The hollow base of a floor-standing robot holds a loose turn of cable, under 10 kg, which shifts as the robot rotates and must not drag on the floor. This part holds the cable up: it hangs from five bosses with M6 threads, evenly spaced on a 456 mm circle, whose faces are 9 mm above the floor, with a 2 mm sliding liner clamped in between. The opening is about 580 mm across, nothing may touch the floor, dust and coolant mist are about, and the yearly need is 600.

Height decides this part. Of the 9 mm under the bosses the liner takes 2 mm and an M6 button head 3.3 mm. A flat sheet of 1.52 mm leaves 2.2 mm to the floor, so there is no room for a folded rim below, and the light load does not ask for one.

The disc is 480 mm across. That puts 12 mm of sheet outside the hole centres and leaves about 50 mm all round to the base's wall, so it goes in without care. Five 6.6 mm holes take up the scatter of the threads.

DC01 sheet is cheap and stiff enough. Laser cutting makes outline and holes in one pass without a tool, and black paint protects it.

CAD program (CadQuery, mm):

```python
"""Cable tray."""

import cadquery as cq

CLEAR = {3: 3.4, 4: 4.5, 5: 5.5, 6: 6.6, 8: 9, 10: 11, 12: 13.5, 16: 17.5, 20: 22}  # ISO 273
COVER_T = 1.52

TRAY_D = 480

result = (
    cq.Workplane("XY")
    .circle(TRAY_D / 2)
    .polarArray(456 / 2, 0, 360, 5)
    .circle(CLEAR[6] / 2)
    .extrude(COVER_T)
)
```
